Under a loose coin cell in a shaking toy-sized robot, one part must both collect current from the lid and hold the cell up.

Datum: the mouth of an upright groove in the plastic cover, open toward the cell, with its outer face 10.2 mm from the cell's axis. The groove is 3.7 wide, 0.15 thick and 2.2 deep. Below it a 1 mm floor has a passage 2.9 wide. The part goes in from the cell's side, and a lead is soldered to it beneath the floor, where the table is 5.8 below the datum.

The lid is 17.7 across and faces down, 1.6 above the datum, or 1.9 with the thinnest cell. The cell's flat back, 19 across, lies against a ceiling above. Holding a 3 g cell against the shaking takes 0.24 N. Current is 100 mA at most. We build 20,000 a year.

The groove lies outside the lid's 8.85 mm radius and points upward, while the lid needs pressing from below. The leaf therefore rises 0.9 mm, turns square and runs 5 mm inward, so that it touches about 5 mm from the cell's axis.

It is stamped from 0.15 mm stainless spring steel 301, with a leaf 2.6 mm wide, and nickel-plated so that the tag takes solder. The arm alone would give 3.3 N/mm; the elbow softens that to about 2.5. Unloaded, the crest stands 0.5 mm into the lid's place, which makes 1.2 N. The thinnest cell leaves 0.2 mm and 0.5 N. That is twice the shaking's 0.24 N, but the crest presses 5.1 mm off the axis, so the cell can tip about the edge of its flat back: holding it level takes 0.24 N x 9.5 mm / 4.4 mm = 0.52 N. A full-height cell has over twice that; the thinnest has no margin and may rock. Rocking presses the leaf harder, and 0.02 N / 2.5 N/mm = 0.01 mm more makes up what is missing, so the lid keeps its contact. Stress at the elbow is 1.25 N x 5 mm / 0.00975 mm³ = 640 MPa.

Barbs on the 3.6 mm root bite into the groove's sides. The tag is 2.7 mm long: 1 mm to pass the floor and 1.7 mm to solder to. It ends 0.9 mm above the table.

CAD program (CadQuery, mm):

```python
"""Minus contact, drawn lying down: x = 0 is the groove's mouth and z = 0 its outer face; -x is up toward the cell, +z inward to the cell's axis."""

from math import cos, radians, sin, tan
import cadquery as cq

STRIP_T, STRIP_R = 0.15, 0.6
LEAF_W = 2.6
FLANK, LIP_L = 35, 1.3  # slope of the crest's flanks in degrees, and length of the one that leads in
ELBOW, ARM_L, ARM_DIP = 0.9, 5, 1.1  # the minus contact's leaf is bent square; 2.5 N a mm
ROOT_W, ROOT_L, BARB_L, BARB_H = 3.6, 2.2, 0.7, 0.15
TAG_W, TAG_L, TAG_HOLE, TAG_END = 1.6, 1.7, 0.6, 0.6
WALL = 1


def crest(length, dip, out):
    """Sharp corners of a leaf's face that lies out from its middle line, as (along, across) from where it starts: knee, crest and the lip's end."""
    flank = radians(FLANK)
    drop = dip + (STRIP_R + STRIP_T / 2) * (1 / cos(flank) - 1)
    return [
        (length - drop / tan(flank) - out * tan(flank / 2), out),
        (length, drop + out / cos(flank)),
        (length + LIP_L * cos(flank) + out * sin(flank), drop - LIP_L * sin(flank) + out * cos(flank)),
    ]


def minus_line(out):
    """Corners (x, z) of one face of the minus contact's leaf, from the root to the lip."""
    corners = [(-out, out), *crest(ARM_L, ARM_DIP, out)]
    return [(0, STRIP_T / 2 - out)] + [(-ELBOW - across, STRIP_T / 2 + along) for along, across in corners]


MINUS_TAG_L = TAG_L + WALL


def root_outline(tag):
    """One side of a contact's root, with its barb, and of its solder tag."""
    edge, middle = ROOT_W / 2, ROOT_L / 2
    return [(0, edge), (middle - BARB_L / 2, edge), (middle, edge + BARB_H), (middle + BARB_L / 2, edge), (ROOT_L, edge), (ROOT_L, TAG_W / 2), (ROOT_L + tag, TAG_W / 2)]


tag = MINUS_TAG_L
side = root_outline(tag)

# Leaf, with its bends rounded: elbow, knee and crest
front, back = minus_line(STRIP_T / 2), minus_line(-STRIP_T / 2)
leaf = cq.Workplane("XZ").polyline(front + back[::-1]).close().extrude(LEAF_W / 2, both=True)
bends = [
    (STRIP_R, [back[1], front[2], back[3]]),
    (STRIP_R + STRIP_T, [front[1], back[2], front[3]]),
]
for radius, corners in bends:
    for x, z in corners:
        leaf = leaf.edges("|Y").edges(cq.selectors.NearestToPointSelector((x, 0, z))).fillet(radius)

# Root and solder tag
root = (
    cq.Workplane("XY")
    .polyline([(x, -y) for x, y in side] + side[::-1])
    .close()
    .moveTo(ROOT_L + tag - TAG_END, 0)
    .circle(TAG_HOLE / 2)
    .extrude(STRIP_T)
)

result = leaf.union(root)
```
